- Keeps the soft grease of a strain wave gear out of a roller clutch beside it, which would slip on it.
- Datum: the end face of the gear's fixed ring, z = 0, clutch side positive. The clutch's ring clamps against this part.
- Both rings sit in a 50 mm bore and are held by six M3 screws on a 44 mm circle.
- A shaft neck of 10 mm turns through the middle at 2,300 rpm.
- On that shaft, the gear's end face turns at z = -0.2 and the clutch cam at z = 0.5; neither may touch.
- No pressure; a film of grease is thrown outward.
- 60 a year.

Only 0.7 mm separates the two turning faces, which rules out a lip seal. A flat washer will do, because the grease is thrown outward and isn't under pressure.

I cut it by laser from 0.3 mm stainless 304. Clamped against z = 0, it keeps 0.2 mm from the gear's face and 0.2 mm from the cam. It needs to be flat, so the burrs come off before it goes in.

The outside is 49.6 mm, easy in the 50 mm bore, since six 3.4 mm holes on the clamping screws place it. The middle hole is 11 mm and leaves half a millimetre round the neck. That slows the grease but doesn't seal it, and I accept that so that nothing rubs at 2,300 rpm. A press tool would never pay for 60 pieces.

The model, in OpenSCAD:

```openscad
// Grease shield. Keeps the strain wave gear's grease off the rollers.
//
// The brief's datum, the end face of the gear's fixed ring, lies at z = -0.5 here; the clutch side is positive in both.

$fn = 192;

CLEAR_3 = 3.4;
SPLINE_D = 50;
SPLINE_WIDTH = 6;
SPLINE_SCREW_R = 22;
SPLINE_SCREW_COUNT = 6;
FLEX_FACE = -25;
SPLINE_SEAT = FLEX_FACE + 18.5;
SPLINE_TOP = SPLINE_SEAT + SPLINE_WIDTH;
SHIELD_BORE = 11;
SHIELD_D = SPLINE_D - 0.4;
SHIELD_THICK = 0.3;

module shield() {
    translate([0, 0, SPLINE_TOP])
        linear_extrude(SHIELD_THICK)
            difference() {
                circle(d = SHIELD_D);
                circle(d = SHIELD_BORE);
                for (k = [0 : SPLINE_SCREW_COUNT - 1])
                    rotate(360 * k / SPLINE_SCREW_COUNT)
                        translate([SPLINE_SCREW_R, 0])
                            circle(d = CLEAR_3);
            }
}

shield();
```
